Design the floor that carries an unmanned aircraft's electronics and shuts them off from the petrol tank below. It lies between two bulkheads 408 mm apart and two side plates 152 apart, on a 12 mm rail along each side and on two cross frames, 124 and 264 ahead of the rear bulkhead. From that bulkhead and the centre line, one circuit board stands on M3 studs at 96 and 154, 43 to each side; the other at 223 and 295, 50 to each side. The studs are 6 long and take 2.4 mm nuts underneath. A 4 mm switch cable comes up at 394, 58 to the right, in a grommet for a 10 mm hole. The equipment weighs about 0.5 kg and sees 2.5 g. The tank's top lies 7 below the floor's underside. Two foam pads stuck under the floor, centred 110 and 278 ahead of the rear bulkhead, hold the tank down; each is 20 long, 60 wide and 10 thick, squeezed to 7. Yearly need: 120.

The floor is a plain rectangle of 3 mm plywood, laser-cut and varnished against petrol. It measures 407.8 by 151.8 mm, which leaves 0.1 at each edge for glue, so the joint also seals.

Three millimetres suits both load and studs. At 2.5 g the equipment weighs 12 N. Even if all of it stood midway between the rails, 128 apart, on a strip 100 wide, the wood would see under 3 MPa. The tank's pads push up harder: soft closed-cell foam squeezed by 30% gives about 0.05 MPa, or 60 N a pad, which bends the same strip to 10 MPa. Birch plywood bears four times that along its face grain, so the grain must run from side to side. A 6 mm stud passes through 3 mm and still fills its 2.4 mm nut.

There are no lightening holes, because each would let vapour up to the electronics. The only openings are eight stud holes of 3.2 mm, which the studs and nuts close, and one of 10.1 mm for the cable's grommet. The grommet's 7 mm bore leaves 1.5 all round the cable, which must be filled with petrol-proof sealant. Radio, autopilot and other boxes can be taped down, so they need no holes.

CAD program (CadQuery, mm):

```python
"""Deck. It shuts the tank's bay off from the electrics.

x points forward from midway between the bulkheads, so the rear one is at x = -204; y points left from the centre line.
"""

import cadquery as cq

THIN = 3
BAY_X = 204
TANK_X = -204
SIDE_Y = 76
SWITCH_X = 190
POWER_X = -93
SUPPLY_X = 55
POWER_HOLES, SUPPLY_HOLES = ([(x, s * y) for x in xs for s in (1, -1)] for xs, y in (((43, -15), 43), ((36, -36), 50)))  # from each board's centre

SWITCH_WAY = (SWITCH_X, -58)
SMALL_HOLE = 10 + 0.1
BOARD_SCREWS = [(at + x, y) for at, points in ((POWER_X, POWER_HOLES), (SUPPLY_X, SUPPLY_HOLES)) for x, y in points]

result = (
    cq.Workplane("XY")
    .rect(BAY_X - TANK_X - 0.2, 2 * (SIDE_Y - 0.1))
    .pushPoints(BOARD_SCREWS)
    .circle(3.2 / 2)
    .pushPoints([SWITCH_WAY])
    .circle(SMALL_HOLE / 2)
    .extrude(THIN / 2, both=True)
)
```
